Please design the upright at the heart of a UV disinfection tower. It stands between eight lamps, throws their light outward and carries the head that steadies the lamps' tops.

Measure from its foot, z = 0, on its axis. The head's plate lies on it at z = 1,582. At both ends, six M6 screws on R78 (0 degrees, then every 60) enter along the axis, 17.4 mm deep at the foot and 15.4 at the top. A 4 x 24 mm spring pin on R79 at 270 degrees goes halfway in at each end, so that the parts meet one way only. The column is earthed through its screws and end faces, which must be bare metal.

The lamps are 15 mm tubes on R126; leave at least 25 mm of air to them. Inside, a fan whose corners reach R63 hangs at the top, and air and a 6 mm cable pass the full length. The worst push is 100 N sideways at the top, which may move by 1 mm at most. We make 500 a year.

The same section is needed over the full length, with screws entering at both ends, and 500 a year use about 790 m. That suits an extrusion of my own in 6063-T6, sawn to 1,582 mm.

The tube is 168 mm outside with a 2 mm wall, which leaves 34 mm to the lamps. Inside the wall run six closed ports, each a 10 mm boss with a 5 mm bore. That bore is the tapping size for M6, so the ends are tapped 20 mm deep without drilling. The bosses reach in to R73 and clear the fan by 10 mm. A smaller port at 270 degrees is drilled to 4 mm, 12 deep at each end, for the pins.

A push of 100 N at the top gives 158 N m at the foot. The section modulus is 42,800 mm3, so the stress is under 4 MPa, and the top moves about 0.5 mm.

Thin anodising protects the surface that reflects the lamps. It also insulates, so the bars are anodised before they are sawn and tapped: the end faces and threads are then bare and carry the earth.

CAD program (FreeCAD, mm):

```python
"""Column."""

import math
import FreeCAD as App
import Part
from FreeCAD import Vector


def polar(radius, angle):
    """The point at that radius and angle."""
    return radius * math.cos(math.radians(angle)), radius * math.sin(math.radians(angle))


PLATEAU_Z = 280
COLUMN_D, COLUMN_TOP = 168, 1864
COLUMN_WALL, PORT_R, PORT_D, PORT_BOSS, PORT_THREAD, PORT_COUNT = 2, 78, 5, 10, 20, 6
PORTS = [polar(PORT_R, 360 / PORT_COUNT * k) for k in range(PORT_COUNT)]
DOWEL_R = 79
DOWEL_ANGLE = 270
DOWEL_D = 4
DOWEL_L = 24
DOWEL_PORT = 3.5
DOWEL_BOSS = 7.5
DOWEL = polar(DOWEL_R, DOWEL_ANGLE)
FLANGE_FLOOR = 2
COLUMN_Z = PLATEAU_Z + FLANGE_FLOOR
COLUMN_L = COLUMN_TOP - COLUMN_Z


def column_section(length):
    """An extruded tube with six closed screw ports inside, and one for the dowels."""
    tube = Part.makeCylinder(COLUMN_D / 2, length).cut(Part.makeCylinder(COLUMN_D / 2 - COLUMN_WALL, length))
    bosses, bores = [], []
    for r, count, first, boss, bore in ((PORT_R, PORT_COUNT, 0, PORT_BOSS, PORT_D), (DOWEL_R, 1, DOWEL_ANGLE, DOWEL_BOSS, DOWEL_PORT)):
        for k in range(count):
            angle = first + 360 / count * k
            for shape in (
                Part.makeCylinder(boss / 2, length, Vector(r, 0, 0)),
                Part.makeBox(boss / 2, boss * 0.7, length, Vector(r, -boss * 0.7 / 2, 0)),
            ):
                bosses.append(shape.rotated(Vector(0, 0, 0), Vector(0, 0, 1), angle))
            bores.append(Part.makeCylinder(bore / 2, length, Vector(*polar(r, angle), 0)))
    return tube.multiFuse(bosses).removeSplitter().cut(bores)


column = column_section(COLUMN_L)
holes = [
    Part.makeCylinder(6 / 2, PORT_THREAD, Vector(x, y, z))
    for z in (0, COLUMN_L - PORT_THREAD)
    for x, y in PORTS
]
holes += [
    Part.makeCylinder(DOWEL_D / 2, DOWEL_L / 2, Vector(*DOWEL, z))
    for z in (0, COLUMN_L - DOWEL_L / 2)
]

result = column.cut(holes)
Part.show(result)
```
